The rim surrounds a hand router's mechanism, carries its deck and leads chips to the hose. Datum: cutter axis on the work, x right, y away from the operator, z up.

- Base plate: 186 × 242, y −67 to 175, corners R24. Its edge reaches z 3; inside x ±90.9 it rises to z 6. M3 screws come up at (±38,−61.5), (±87.5,−18), (±76,165).
- Deck sheet: 188 wide, from y −68 to 62, corners R25, 2 thick, flush at z 21.
- View of the cutter: 73 across, open to the rear, where housing and covers stand.
- Moving stage: top at z 12.5, with arms crossing x ±50 behind y −13.
- Stage housing: on the base plate from y 5 back, out to x ±88, its rear legs out to x ±60 and back to y 161. Roof over the stage z 13.5, top z 19, under the motors z 23.
- Covers, open below: body 188 wide, y 60 to 124; hood 134 wide, y 112 to 172.
- Mast: an upright sheet, y 132 to 134.5, out to x ±64, the bulkhead between stage and electronics.
- Leads: one from each home sensor, 2 thick, running back at x ±75, z 9.6; the cut button's along the top of the left arm, rising to z 18 at x −65.
- Handle arms: 10 wide, z 6 to 17, leaving at y 0 on both sides.
- Dust tube: 25.4 at (−68,−36.5).
- Stop button and power socket: M16, nuts 20 across, up to 20 deep, at (±80.5,148).

Ten a year, in wood dust.

Wall, chip duct and switch housings are one piece. Without the two ties described below, it would draw straight from a two-part mould, but ten a year don't pay for one. I print it in PA12 powder, which needs no supports inside the duct.

The outer wall is 2.5 mm. It stops 0.3 mm above the plate's edge, so the rim seats on six 9 mm bosses and its inner walls, not on its outer wall. The bosses take metal inserts for the M3 screws.

Over each handle arm only a bridge 2.5 mm wide and 1.7 mm high is left of the outer wall. Until the deck is glued on, these two alone can't hold the rim's front and rear together: a push of 1 N at the back edge, 171 mm away, would bend them to 171 / (2 × 2.5 × 1.7² / 6) = 71 MPa, and PA12 breaks at about 48. The rim would snap while the powder is cleaned off. So a tie 3 mm high crosses the foot of each gap, in line with the wall. Its middle lies 13.35 mm below the bridge's, and the same push now loads the bridges mainly along their length, with 171 / (2 × 13.35 × 2.5 × 1.7) = 1.5 MPa. The ties stand in the arms' way, so they are cut out flush once the deck is glued on, before the rim goes down over the arms.

A 1.5 mm skin at z 19 backs the deck sheet as far as the housing, on which the rest of the sheet lies. A raised ring, 100 mm outside and 73 inside, comes up flush through it and frames the cutter.

Below the skin, a curved wall 98 mm across inside gathers the chips, and a 24 mm duct leads them to the tube. Where the stage's arms pass, the wall ends at z 13.5, 1 mm above them.

Two pods rise to z 36, so a 20 mm deep switch keeps 10 mm below it for wires. Their 21.5 mm bore clears the nuts.

The part in CadQuery (millimetres):

```python
"""Base rim."""

import math
import cadquery as cq

INSERT_D = 4
GAP = 0.3  # a side, between printed pieces and their neighbours
WALL = 2.5
BASE_W, BASE_FRONT, BASE_R = 188, -68, 25
BASE_BACK = 176
SKID_T = 1
PLATE_T = 5
DECK_T = 2
DECK_Z = 21
FLOOR = SKID_T + PLATE_T
RIM_TOP, SKIN_T = DECK_Z - DECK_T, 1.5
SOLE_EDGE = 3  # so much of the sole shows under the rim
RIM_FOOT = SOLE_EDGE + GAP
OPENING_W = 73
RING_D = 100
RING_STRIP = 2.5
CHAMBER_D, CHAMBER_END, DUCT_W = 98, -15, 24  # dust chamber and duct under the deck
RIM_SCREWS = [(s * x, y) for x, y in ((38, -61.5), (87.5, -18), (76, 165)) for s in (1, -1)]
PORT = (-68, -36.5)
PORT_D = 25.4
POD, POD_D, POD_BORE, POD_Z = (80.5, 148), 26, 21.5, 36  # the stop button on the left, the power socket on the right
PODS = [(s * POD[0], POD[1]) for s in (-1, 1)]
PANEL_THREAD = 16
ROOF = 13.5
FRONT_LEG_X = 72
REAR_LEG_X = (46, 60)
WIRE_X = 65
BODY_Y = 60
BODY_BACK = 124
SHOULDER_R = 18
HOOD_W = 134
TOWER_BACK = 172
BOSS_D = 9
MAST_Y = 132
MAST_T = 2.5
SENSOR_LEAD_D = 2
BOARD_T = 1.6
HALL_AT = [(s * 75, 122.3) for s in (1, -1)]  # the home sensors, whose leads pass the cross wall
SENSOR_LEAD_Z = FLOOR + BOARD_T + SENSOR_LEAD_D
ARM_W = 10
ARM_H = 11
TIE_H = 3  # the ties that hold the bare rim together under its bridges


def level(z):
    return cq.Workplane("XY", origin=(0, 0, z))


def cylinders(z, spots, d, height):
    """Upright cylinders from z; a negative height goes down."""
    return level(z).pushPoints(spots).circle(d / 2).extrude(height)


def base_block(z, height, inset=0):
    return (
        level(z)
        .center(0, (BASE_FRONT + BASE_BACK) / 2)
        .rect(BASE_W - 2 * inset, BASE_BACK - BASE_FRONT - 2 * inset)
        .extrude(height)
        .edges("|Z")
        .fillet(BASE_R - inset)
    )


def block(x, y, z):
    """A box between the given pairs of coordinates."""
    return (
        cq.Workplane("XY")
        .box(abs(x[1] - x[0]), abs(y[1] - y[0]), abs(z[1] - z[0]), centered=False)
        .translate((min(x), min(y), min(z)))
    )


def wide(width):
    return -width / 2, width / 2


def keyhole(z, d, width, back, height):
    """A circle round the cutter with a slot toward the back."""
    return level(z).circle(d / 2).extrude(height).union(block(wide(width), (0, back), (z, z + height)))


skin, front = RIM_TOP - SKIN_T, ARM_W / 2 - GAP
strip = OPENING_W + 2 * RING_STRIP
port_length, port_angle = math.hypot(*PORT), math.degrees(math.atan2(PORT[1], PORT[0]))


def duct(z, width, height):
    return (
        level(z)
        .center(PORT[0] / 2, PORT[1] / 2)
        .slot2D(port_length + width, width, port_angle)
        .extrude(height)
    )


rim = (
    base_block(RIM_FOOT, DECK_Z - RIM_FOOT)
    .cut(block(wide(BASE_W), (BASE_FRONT, BODY_Y + WALL), (RIM_TOP, DECK_Z)))
    .cut(base_block(SKID_T, skin - SKID_T, WALL))
)

# open above the housing, under the body and under the hood
rim = rim.cut(
    block(wide(BASE_W - 2 * WALL), (front, BODY_BACK - WALL), (skin, DECK_Z))
    .edges("|Z and >Y")
    .fillet(SHOULDER_R - WALL)
)
for side in (1, -1):
    rim = rim.cut(block((side * (WIRE_X - 5), side * (BASE_W / 2 - WALL)), (-front, front), (skin, DECK_Z)))
rim = rim.cut(block(wide(HOOD_W - 2 * WALL), (BODY_Y, TOWER_BACK - 2 * WALL), (skin, DECK_Z)))

# dust chamber, and the duct to the port; the bottom plate is their floor, and above the stage's arms the wall runs on to the housing
for foot, end in ((FLOOR, CHAMBER_END), (ROOF, front)):
    height = skin - foot
    chamber = (
        level(foot)
        .circle(CHAMBER_D / 2 + WALL)
        .extrude(height)
        .union(duct(foot, DUCT_W + 2 * WALL, height))
        .cut(duct(foot, DUCT_W, height))
        .cut(level(foot).circle(CHAMBER_D / 2).extrude(height))
        .cut(block(wide(BASE_W), (end, end + BASE_W), (foot, skin)))
    )
    rim = rim.union(chamber)

# a cross wall carries the mast's bulkhead on to the sides, with a notch for each sensor's lead
cross = MAST_Y + MAST_T + GAP, MAST_Y + MAST_T + GAP + 2
for (x, _), side in zip(HALL_AT, (1, -1)):
    rim = rim.union(
        block((side * (REAR_LEG_X[1] + GAP), side * (BASE_W / 2 - 1)), cross, (FLOOR, DECK_Z))
    ).cut(
        block(
            (x - SENSOR_LEAD_D / 2 - GAP, x + SENSOR_LEAD_D / 2 + GAP),
            cross,
            (FLOOR, SENSOR_LEAD_Z + SENSOR_LEAD_D / 2 + GAP),
        )
    )

rim = rim.union(cylinders(DECK_Z, PODS, POD_D, POD_Z - DECK_Z))
rim = rim.faces(">Z").edges().fillet(1.5)
rim = (
    rim.cut(cylinders(POD_Z - WALL, PODS, POD_BORE, -(POD_Z - WALL - skin)))
    .cut(cylinders(POD_Z, PODS, PANEL_THREAD + 2 * GAP, -WALL))
    .union(cylinders(FLOOR, RIM_SCREWS, BOSS_D, skin - FLOOR))
    .cut(cylinders(FLOOR, RIM_SCREWS, INSERT_D, 8))
)

# the ring that shows through the deck
rim = (
    rim.union(keyhole(RIM_TOP, RING_D, strip, BODY_Y + WALL, DECK_T))
    .cut(keyhole(skin, OPENING_W, OPENING_W, BODY_BACK, DECK_Z - skin))
    .cut(cylinders(RIM_TOP, [PORT], PORT_D + 2 * GAP, -SKIN_T))
)

for side in (1, -1):
    rim = rim.cut(
        block((side * FRONT_LEG_X, side * BASE_W), wide(ARM_W + 2 * GAP), (SKID_T, FLOOR + ARM_H + GAP))
    )
    # a tie across the gap's foot, to be cut out once the deck is glued on
    rim = rim.union(
        block(
            (side * (BASE_W / 2 - WALL), side * BASE_W / 2),
            wide(ARM_W + 2 * GAP),
            (RIM_FOOT, RIM_FOOT + TIE_H),
        )
    )

result = rim
```
